This piece closes the back of a 230 V fan motor, carries the rear bearing and anchors the cable. Heights run backward from mid-stack; angles run from the cable, seen from the front.

- Stack: 58 mm across, rear face at 6. Rim notch 2.1 mm wide at 205°, floor at radius 27.5.
- Two 2.9 mm tapping screws at radius 24.5, 120° and 300°, reaching 14.5.
- Front housing's lip: bore 61.6 mm, reaching 5.
- Winding guards reach 19.2.
- Bearing: 8 mm ball-shaped sleeve centred at 19.15; felt 14.4 x 3 mm from 17 to 20; in front of it a spring, 16.4 x 0.15 mm, that presses the sleeve into its seat, and a welded retainer 16.6 mm across, 17 mm at its weld band.
- Cable: 6 mm, at height 10.9; must hold 30 N.
- Lid: seats at 6.7, with loops on both sides at 39.5 and 48.5 mm from the axis.
- Grommet: 7.3 mm neck in a 2.5 mm wall ending at 53 mm.

Condensate must drain, yet no 1 mm probe may enter. -30 to +40 C. 100,000 a year.

Live parts, a bearing seat and a cable anchor in one piece call for injection-moulded PA6-GF30 V0. The stack rests on ribs at height 6. Four crush ribs, up to 0.2 mm tight on its radius, centre it despite moulding scatter, and a tapered key finds the notch before they grip. For that the seat's bore, 58.06 mm at the stack's face, must be held to +0.26/0 mm, closer than a moulding's usual band; at its widest the ribs are still 0.05 mm tight. The screws cut their own thread in 2.4 mm pilots.

The sleeve rocks in a cone whose wall leans 30 degrees from the axis, 60 degrees across. Felt and retainer sit in stepped bores that open forward, so one core forms them all.

For the cable, three forks with 4.9 mm gaps pinch the sheath by 18%. The middle one stands 1.8 mm aside, so the sheath is kinked and can't slide straight through. The 30 N hold needs a pull test. Four outside catches take the lid.

Three drains pierce the roof. A hood over each leaves slits 0.9 mm high, too low for the probe. They don't drain the housing in every position: with the shaft level and the low point midway between two drains, about 13 mm of water can stand inside, up to live parts. So the fan must be mounted with the motor down, or with the shaft level and the drain at 165° lowest. The one at 45° won't do: the cable's tray, open to the housing, would then hang 10 mm below it and hold water. Nor will the one at 285°: the screw boss at 300° and its rib would hold back about 7 mm of water, over the neutral pin. At 165° about 6 mm stays behind the boss at 120°, clear of live parts.

The model, in CadQuery:

```python
"""Rear shell. Closes the motor, and carries the rear bearing and the tray of the nose.

z = 0 is mid-stack and z points to the front, so the brief's heights are negative here; x points along the cable.
end_shell and its helpers work with the roof up, heights positive; the result is then mirrored."""

import cadquery as cq
from math import cos, radians, tan

DRAFT, FINE_DRAFT, SHUT_OFF = 1, 0.5, 3
WALL = 2
HOUSING_R, SHOULDER_R = 30.5, 2
BACK, DOME, DOME_R = 22, 24, 4.5  # ends of the housing and of its bearing domes
ROOF = BACK - WALL
SPIGOT_TOP, SPIGOT_LEAD = -1, 0.4
STACK_PLAY, CRUSH, CRUSH_W, CRUSH_L = 0.03, 0.2, 0.8, 3.5  # four crush ribs centre the stack, which flattens them
RIBS, RIB_ANGLE, RIB_T, RIB_R = 4, 65, 1.2, 26.5  # the stack lies on them
SCREW_R, SCREW_ANGLE = 24.5, -60
CLEAR_D, PILOT_D, BOSS_D = 3.2, 2.4, 6.4
KEY_ANGLE, KEY_W, KEY_R, KEY_LEAD = 205, 2.2, 27.7, 1.2  # a key in each shell lines up the screw holes before the crush ribs grip
DRAINS, DRAIN_ANGLE, DRAIN_R, DRAIN_L, DRAIN_W = 3, 45, 27, 3, 4.5  # in the rear roof: mount the fan with the motor down, or with the shaft level and the drain at 165 degrees lowest
DRAIN_SLIT, HOOD_T = 0.9, 1.2  # a hood over each drain keeps a 1 mm probe out
NOSE_ROOT, NOSE_TIP, NOSE_HALF, NOSE_TAPER = 26, 53, 5, 9.5
NOSE_RIM, NOSE_DEPTH, NOSE_WALL, NOSE_END_WALL = -6.7, 8.4, 1.2, 2.5
CABLE_D, CABLE_Z = 6, NOSE_RIM - NOSE_DEPTH / 2
LATCH_X = (39.5, 48.5)
LATCH_PLAY = 0.1
CATCH_DROP = 6
CATCH_W = 1.3
BARB = 0.5
CATCH_Z = NOSE_RIM - CATCH_DROP
NECK_D = 7.3
COLLAR_X = NOSE_TIP - NOSE_END_WALL
JAW_X, JAW_T, JAW_H, JAW_GAP, JAW_LEAD = (34.5, 40, 45.5), 1.6, 7.8, 4.9, 1.5  # three forks pinch the sheath by 18%
KINK = 1.8  # the middle fork stands this far aside, so that the cable can neither slide nor turn
FORKS = list(zip(JAW_X, (0, KINK, 0)))
SHEET_T, SHEETS = 0.5, 24
STACK = SHEETS * SHEET_T
FACE = STACK / 2
STATOR_D = 58
SPACER_L = 10
WASHER_T = 0.25
WASHERS, END_PLAY = 2, 0.3  # at each end; rotor and shells are gauged before closing, and one washer more or less sets the play
BALL_R = 4
SLEEVE_L = 5
BELT_D = 8
BELT_L = 2.6
SEAT_ANGLE = 30
SLEEVE_Z = FACE + SPACER_L + WASHERS * WASHER_T + END_PLAY / 2 + SLEEVE_L / 2
POCKET_Z = 22.6
FELT_D = 14.4
FELT_T = 3
SPRING_Z = ROOF - FELT_T
RETAINER_D = 16.6
RETAINER_H = 3
BEARING_BOSS_D = 19.2


def lean(height, angle=DRAFT):
    return height * tan(radians(angle))


def turned(*corners):
    """The solid that a section of (radius, height) sweeps about z; a third number rounds that corner."""
    points = [c[:2] for c in corners]
    outline = cq.Sketch().polygon([*points, points[0]])
    for x, y, radius in (c for c in corners if len(c) == 3):
        outline = outline.reset().vertices(cq.selectors.NearestToPointSelector((x, y, 0))).fillet(radius)
    return cq.Workplane("XZ").placeSketch(outline.reset()).revolve(360, (0, 0, 0), (0, 1, 0))


def inner_r(z):
    """Inside radius of a shell whose roof is up; at the stack's face it just clears the stack."""
    return STATOR_D / 2 + STACK_PLAY + lean(FACE - z)


def seat_r(z):
    """Radius of the cone in which a sleeve rocks."""
    return BALL_R / cos(radians(SEAT_ANGLE)) - lean(z - SLEEVE_Z, SEAT_ANGLE)


def end_shell(*rim):
    """What both shells share: roof, bearing boss, screw bosses, ribs, crush ribs and key. The rim runs from the inside round to the outside."""
    boss_end, seat_end, mouth = SPRING_Z - RETAINER_H, SLEEVE_Z + SLEEVE_L / 2, SLEEVE_Z + BELT_L / 2 + 0.25

    crush_rib = cq.Workplane("XY")
    for z, edge in ((FACE + 0.2, STATOR_D / 2 - CRUSH), (FACE - CRUSH_L, inner_r(FACE - CRUSH_L) + 0.05)):
        crush_rib = (
            crush_rib.copyWorkplane(cq.Workplane("XY", origin=(0, 0, z)))
            .polyline([(edge, 0), (edge + CRUSH_W / 2, -CRUSH_W / 2), (edge + CRUSH_W / 2, CRUSH_W / 2)])
            .close()
        )
    crush_rib = crush_rib.loft(ruled=True)

    key = cq.Workplane("XY")
    tip = rim[0][1]
    for z, less in ((ROOF, 0), (tip + KEY_LEAD, lean(ROOF - tip, FINE_DRAFT)), (tip, KEY_LEAD / 2)):
        depth = HOUSING_R - 0.7 - KEY_R - less
        key = (
            key.copyWorkplane(cq.Workplane("XY", origin=(0, 0, z)))
            .moveTo(KEY_R + less + depth / 2, 0)
            .rect(depth, KEY_W - 2 * less)
        )
    key = key.loft(ruled=True)

    shell = turned(
        (0, POCKET_Z), (seat_r(seat_end), POCKET_Z), (seat_r(seat_end), seat_end), (seat_r(mouth), mouth),
        (BELT_D / 2 + 0.2, mouth), (BELT_D / 2 + 0.3, ROOF),
        (FELT_D / 2, ROOF), (FELT_D / 2 + lean(FELT_T), SPRING_Z), (RETAINER_D / 2, SPRING_Z), (RETAINER_D / 2, boss_end),
        (BEARING_BOSS_D / 2, boss_end), (BEARING_BOSS_D / 2 + lean(ROOF - boss_end), ROOF, 0.5), (inner_r(ROOF), ROOF, 1),
        *rim, (HOUSING_R - lean(BACK), BACK, SHOULDER_R), (DOME_R + 0.5, BACK, 0.5), (DOME_R, DOME, 1), (0, DOME),
    )
    roof = cq.Workplane("XY", origin=(0, 0, ROOF))
    ribs = (
        roof.polarArray((RIB_R + STATOR_D / 2 + 0.5) / 2, RIB_ANGLE, 360, RIBS)
        .rect(STATOR_D / 2 + 0.5 - RIB_R, RIB_T)
        .polarArray(STATOR_D / 2 - 1, SCREW_ANGLE, 360, 2)
        .rect(3, RIB_T)
        .extrude(FACE - ROOF, taper=FINE_DRAFT)
    )
    bosses = (
        cq.Workplane("XY", origin=(0, 0, ROOF))
        .polarArray(SCREW_R, SCREW_ANGLE, 360, 2)
        .circle(BOSS_D / 2)
        .extrude(FACE - ROOF, taper=FINE_DRAFT)
    )
    shell = shell.union(ribs).union(bosses)
    for i in range(RIBS):
        shell = shell.union(crush_rib.rotate((0, 0, 0), (0, 0, 1), RIB_ANGLE + i * 360 / RIBS))
    return shell.union(key.rotate((0, 0, 0), (0, 0, 1), KEY_ANGLE))


def nose_half(x):
    return NOSE_HALF + lean(NOSE_TIP - x, NOSE_TAPER)


def nose_plan(grow=0, tip=NOSE_TIP):
    """The corners of the nose seen from above, its sides moved out by grow."""
    side = grow / cos(radians(NOSE_TAPER))
    root = NOSE_ROOT
    return [(root, -nose_half(root) - side), (tip, -nose_half(tip) - side), (tip, nose_half(tip) + side), (root, nose_half(root) + side)]


def on_nose(*stations):
    """Places on both sides of the nose, with y pointing out."""
    return [
        cq.Location(cq.Vector(x, side * nose_half(x), 0), cq.Vector(0, 0, 1), 90 - side * (90 + NOSE_TAPER))
        for x in stations
        for side in (1, -1)
    ]


def nose_chamber():
    """The room for the end of the cable; it opens into the housing."""
    return (
        cq.Workplane("XY", origin=(0, 0, SPIGOT_TOP))
        .polyline(nose_plan(-NOSE_WALL, tip=COLLAR_X + lean(SPIGOT_TOP - CABLE_Z)))
        .close()
        .extrude(NOSE_RIM - NOSE_DEPTH - SPIGOT_TOP, taper=DRAFT)
    )


def drains():
    """The passages through the rear roof, up to the underside of their hoods."""
    return (
        cq.Workplane("XY", origin=(0, 0, -BACK))
        .polarArray(DRAIN_R, DRAIN_ANGLE, 360, DRAINS)
        .rect(DRAIN_L, DRAIN_W)
        .extrude(WALL + DRAIN_SLIT, taper=SHUT_OFF)
    )


def fork(x, y):
    """Stands on the tray's floor from wall to wall, with its gap at y."""
    floor, jaw = NOSE_RIM - NOSE_DEPTH, JAW_GAP / 2
    bed, mouth = CABLE_Z - CABLE_D / 2, floor + JAW_H
    side = [(jaw - 1, bed), (jaw, bed + 1), (jaw + lean(JAW_H, FINE_DRAFT), mouth - JAW_LEAD), (jaw + JAW_LEAD, mouth)]
    gap = (
        cq.Workplane("YZ", origin=(0, y, 0))
        .polyline([*side, *[(-u, z) for u, z in reversed(side)]])
        .close()
        .extrude(NOSE_TIP)
    )
    return (
        cq.Workplane("XY", origin=(x, 0, floor))
        .rect(JAW_T, 2 * nose_half(x) - NOSE_WALL)
        .extrude(JAW_H, taper=FINE_DRAFT)
        .cut(gap)
    )


floor, slot = NOSE_RIM - NOSE_DEPTH, NECK_D / 2 - 0.05
catch_out = LATCH_PLAY + lean(CATCH_DROP, SHUT_OFF) + BARB

tray = (
    cq.Workplane("XY", origin=(0, 0, CATCH_Z))
    .polyline(nose_plan())
    .close()
    .extrude(CATCH_DROP, taper=DRAFT)
    .polyline(nose_plan())
    .close()
    .extrude(floor - NOSE_WALL - CATCH_Z, taper=SHUT_OFF)
    .cut(cq.Workplane("XY").cylinder(2 * BACK, STATOR_D / 2 + 0.5))
)

catch = (
    cq.Workplane("XY", origin=(0, 0, CATCH_Z))
    .rect(CATCH_W, 2 * catch_out)
    .copyWorkplane(cq.Workplane("XY", origin=(0, 0, NOSE_RIM - 1)))
    .moveTo(0, -catch_out / 2)
    .rect(CATCH_W - 2 * lean(CATCH_DROP, FINE_DRAFT), catch_out)
    .loft(ruled=True)
)

hoods = (
    cq.Workplane("XY", origin=(0, 0, -ROOF))
    .polarArray(DRAIN_R + 0.3 + 0.5 / 2, DRAIN_ANGLE, 360, DRAINS)
    .rect(DRAIN_L + 0.5, DRAIN_W - 0.4)
    .extrude(DRAIN_SLIT + HOOD_T, taper=SHUT_OFF)
)

collar_slot = (
    cq.Workplane("YZ", origin=(COLLAR_X - 1, 0, 0))
    .moveTo(-slot, CABLE_Z)
    .threePointArc((0, CABLE_Z - slot), (slot, CABLE_Z))
    .lineTo(slot + lean(NOSE_DEPTH), CABLE_Z + NOSE_DEPTH)
    .lineTo(-slot - lean(NOSE_DEPTH), CABLE_Z + NOSE_DEPTH)
    .close()
    .extrude(NOSE_END_WALL + 2)
)

screw_hole = turned(
    (0, -ROOF), (PILOT_D / 2 - 0.05, -ROOF), (PILOT_D / 2 + 0.05, -FACE - 0.4), (CLEAR_D / 2, -FACE), (0, -FACE)
).translate((SCREW_R, 0, 0))

rim = -SPIGOT_TOP
shell = end_shell(
    (inner_r(rim), rim + KEY_LEAD / 2), (inner_r(rim) + SPIGOT_LEAD, rim), (HOUSING_R - 0.3, rim), (HOUSING_R, rim + 0.5),
    (HOUSING_R + lean(SPIGOT_TOP - CATCH_Z, FINE_DRAFT), -CATCH_Z),
).mirror("XY")
shell = shell.union(tray)
for place in on_nose(*LATCH_X):
    shell = shell.union(cq.Workplane(obj=catch.val().moved(place)))
shell = shell.cut(nose_chamber()).cut(collar_slot)
for x, y in FORKS:
    shell = shell.union(fork(x, y))
shell = shell.union(hoods).cut(drains())
for angle in (SCREW_ANGLE, SCREW_ANGLE + 180):
    shell = shell.cut(screw_hole.rotate((0, 0, 0), (0, 0, 1), angle))

result = shell
```
